- Feeds one gas to three cartridge valves, each with its own outlet. Three such blocks serve one instrument, for oxygen, helium and combustion gas at 70 °C: 450 a year.
- Cartridge: thread M12 × 1, 8 mm long, with a sealing ring under a hexagon; body 22 mm across. Its nose, 5.9 mm across, reaches 18 mm below the seat and has an O-ring at 16 mm. Gas enters at the nose's end and leaves between O-ring and thread. Only in the block for combustion gas does one valve pass it the other way, into the gallery, whose mouth leads to the ballast vessel.
- All lines and a pressure sensor have M5 ends. The sensor must see the common supply.
- Lines to the outlets leave on one long side.
- Pressure is at most 0.12 MPa.
- The block stands on a flat sheet or plate, and the valves are fitted from above.

The nose's O-ring is what keeps inlet from outlet, so the depths follow from it. The bore is reamed to 6 mm down to 19 mm. The common gallery lies below, at 21 mm, and each outlet enters at 12 mm, between O-ring and thread. With metal under the gallery the block is 28 mm high.

A plain reamed bore would begin 13.5 mm down with a bare edge in the 118° cone that the thread's drill leaves. The O-ring, 4.5 × 1 and so 6.5 mm across, could be cut there as the valve is screwed in, and would then leak from gallery to outlet. So the bore has a smooth lead-in at 20° to its axis, from 7 mm across down to 6 mm; it ends 14.6 mm down, above the O-ring.

Valves stand 28 mm apart, which leaves 6 mm between their 22 mm bodies. Three of them and the screws make a length of 110 mm; the width is 30 mm.

The gallery is drilled at 4.2 mm from both ends. This is the core size of M5, so both mouths are tapped directly: one takes the supply, the other the sensor. The outlets are M5 with 2.5 mm passages.

Two M4 screws go down through opposite corners, over 4 mm clear of the gallery. The block is milled from 6061 and anodised, and one design suits all three gases. As any block may get oxygen, in which leftover cutting oil can catch fire, all are degreased and cleaned for oxygen after anodising, and stay in clean, closed bags until they are assembled. Only grease that is safe in oxygen may go on the O-rings.

CAD program (build123d, mm):

```python
"""Manifold. Three cartridge valves on one gallery, each with its own outlet.

The origin is the middle of the underside; the valves' seats are the top face, from which depths are measured down.
After anodising, every block is degreased and cleaned for oxygen.
"""

from build123d import *

X, Y, Z = Vector(1, 0, 0), Vector(0, 1, 0), Vector(0, 0, 1)
ADD, CUT = Mode.ADD, Mode.SUBTRACT
PITCH = {3: 0.5, 4: 0.7, 5: 0.8, 6: 1, 8: 1.25, 10: 1.5, 12: 1}  # ISO metric threads; M12 is fine
CLEAR = {3: 3.4, 4: 4.5, 5: 5.5, 6: 6.6, 8: 9}  # ISO 273 clearance holes


def seats(up, points, across=None):
    """Places of screws, holes or ports, whose heads or mouths look along up."""
    return [Plane(p, across or (Y if abs(Vector(up).X) > 0.9 else X), up).location for p in points]


def seat(up, *point, across=None):
    return seats(up, [point], across)[0]


def grid(xs, ys, z, up=Z):
    return seats(up, [(x, y, z) for x in xs for y in ys])


def both(v):
    return (-v, v)


def spread(count, pitch, middle=0):
    return [middle + (k - (count - 1) / 2) * pitch for k in range(count)]


MANIFOLD_L, MANIFOLD_W, MANIFOLD_H = 110, 30, 28
STATIONS = grid(spread(3, 28), [0], MANIFOLD_H)
NOSE_BORE, NOSE_RING = 6, 16  # each cartridge's nose seals in a reamed bore, between gallery and outlet
LEAD_FROM, LEAD_TO = 12, 14.6  # depths of the lead-in's cone; it meets the thread drill's cone at 7 across
LEAD_SLOPE = 0.364  # tangent of 20 degrees
OUTLETS = seats(-Y, [(p.position.X, -MANIFOLD_W / 2, 16) for p in STATIONS])
GALLERY = [seat(X * s, s * MANIFOLD_L / 2, 0, 7) for s in (-1, 1)]
MANIFOLD_SCREWS = seats(Z, [(-45, 9, MANIFOLD_H), (45, -9, MANIFOLD_H)])


def block(x0, x1, y0, y1, z0, z1, mode=ADD, r=0):
    with BuildSketch(Plane.XY.offset(z0)) as outline:
        with Locations(((x0 + x1) / 2, (y0 + y1) / 2)):
            RectangleRounded(x1 - x0, y1 - y0, r) if r else Rectangle(x1 - x0, y1 - y0)
    extrude(outline.sketch, z1 - z0, mode=mode)


def turned(*profile, mode=ADD):
    """A body of revolution about z through (diameter, z) corners."""
    with BuildSketch(Plane.XZ) as half:
        Polygon(*[(d / 2, z) for d, z in profile], align=None)
    revolve(half.sketch, Axis.Z, mode=mode)


def sink(places, *profile):
    """Cuts a hole of (diameter, depth) corners under each place."""
    with BuildPart(mode=Mode.PRIVATE) as tool:
        turned((0, 0), *[(d, -deep) for d, deep in profile])
    with Locations(*places):
        add(tool.part, mode=CUT)


def drill(places, d, depth, blind=False):
    sink(places, (d, 0), (d, depth), (0, depth + 0.3 * d * blind))


def ream(places, d, depth):
    sink(places, (d, 0), (d, depth), (0, depth))


def lead_in(places, d, depth):
    """The cone that eases an O-ring into a bore."""
    sink(places, (d + 2 * depth * LEAD_SLOPE, 0), (d, depth), (0, depth))


def tap(places, d, depth, blind=False):
    """A blind thread is drilled three pitches deeper."""
    core, deep = d - PITCH[d], depth + 3 * PITCH[d]
    sink(places, (d, 0), (d, depth), *([(core, depth), (core, deep), (0, deep + 0.3 * core)] if blind else [(0, depth)]))


def port(places, reach, d=2.5):
    """An M5 gas port and the passage behind it."""
    tap(places, 5, 5, blind=True)
    drill(places, d, reach, blind=True)


with BuildPart() as body:
    block(*both(MANIFOLD_L / 2), *both(MANIFOLD_W / 2), 0, MANIFOLD_H)
    tap(STATIONS, 12, 9, blind=True)
    drill(STATIONS, NOSE_BORE - 0.2, MANIFOLD_H - GALLERY[0].position.Z, blind=True)
    ream(STATIONS, NOSE_BORE, NOSE_RING + 3)
    lead_in([p * Pos(0, 0, -LEAD_FROM) for p in STATIONS], NOSE_BORE, LEAD_TO - LEAD_FROM)
    port(GALLERY, MANIFOLD_L / 2 + 1, 4.2)
    port(OUTLETS, MANIFOLD_W / 2 - 4)
    drill(MANIFOLD_SCREWS, CLEAR[4], MANIFOLD_H)

result = body.part
```
